- Fixed axle for a scooter's front wheel; the wheel turns on it in two ball bearings.
- Datum: the wheel's middle plane.
- Bearings: 10 mm bore, 8 mm wide, outer faces at ±44 mm.
- Fork legs: 5 mm steel, inner faces at ±52 mm, with open slots 10.2 mm wide.
- Spacers fill the gaps between bearings and legs, and a third, 72 mm long, the gap between the two bearings. An M10 locknut, 11.4 mm high, clamps each leg from outside.
- A cover leaves room to ±72 mm.
- Load: 1,000 N on a bump, shared by the bearings, plus occasional kerb knocks.
- Road spray and salt.
- 20 a year.

A straight 10 mm axle lets the bearings, spacers and legs slide on from either end, and the nuts clamp them as one stack. It needs no shoulder, because the spacers already set every position.

Each bearing carries 500 N, centred 12 mm inside the leg's face. That gives 6 N m of bending, or about 62 MPa on the full section of the turned steel, 9.9575 mm thick. Plain structural steel would carry this, but 42CrMo4 leaves more reserve for kerb knocks and firmly tightened nuts, at little cost in so small a piece.

The length is 141 mm. It reaches 2.1 mm past each nut, so the locking ring is fully engaged, and stays 1.5 mm inside the cover. Both ends have 1 mm chamfers to start the nuts. It is turned from bar, zinc plated and black passivated.

Under the zinc, the diameter is 9.950 to 9.965 mm, and the program draws the middle, 9.9575 mm. An axle turned to 10.00 mm would be too thick for its bearings: 8 µm of zinc brings it to 10.016 mm, and their bores are 9.992 to 10.000 mm. With 8 to 12 µm of zinc, which is thickest at the ends, it finishes at 9.966 to 9.989 mm and the bearings slide on.

CAD program (build123d, mm):

```python
"""Front axle."""

import math
from build123d import *

FRONT_BEARING, FRONT_AXLE_HALF = (10, 26, 8), 70.5
UNDER_ZINC = 0.0425  # turned to 9.950 to 9.965, so that the bearings still slide on over 0.008 to 0.012 of zinc


def outline(corners):
    """The face inside a list of corners, each rounded by its radius."""
    points, ends = [Vector(*c[:2]) for c in corners], []
    for k, (corner, p) in enumerate(zip(corners, points)):
        a, b = (points[k - 1] - p).normalized(), (points[(k + 1) % len(points)] - p).normalized()
        r, half = corner[2] if len(corner) > 2 else 0, math.radians(a.get_angle(b)) / 2
        ends.append((p + a * (r / math.tan(half)), p + (a + b).normalized() * (r / math.sin(half) - r), p + b * (r / math.tan(half))) if r else (p, None, p))
    edges = []
    for (start, mid, end), (following, _, _) in zip(ends, ends[1:] + ends[:1]):
        edges += [Edge.make_three_point_arc(start, mid, end)] if mid is not None else []
        edges += [Edge.make_line(end, following)] if (following - end).length > 1e-6 else []
    face = Face(Wire(edges))
    return face if face.normal_at().Z > 0 else -face


def turned(profile):
    """A half section (r, z), turned about z."""
    with BuildPart() as piece:
        with BuildSketch(Plane.XZ):
            add(outline(profile))
        revolve(axis=Axis.Z)
    return piece.part


r, end = (FRONT_BEARING[0] - UNDER_ZINC) / 2, FRONT_AXLE_HALF

result = turned([(0, -end), (r - 1, -end), (r, 1 - end), (r, end - 1), (r - 1, end), (0, end)])
```
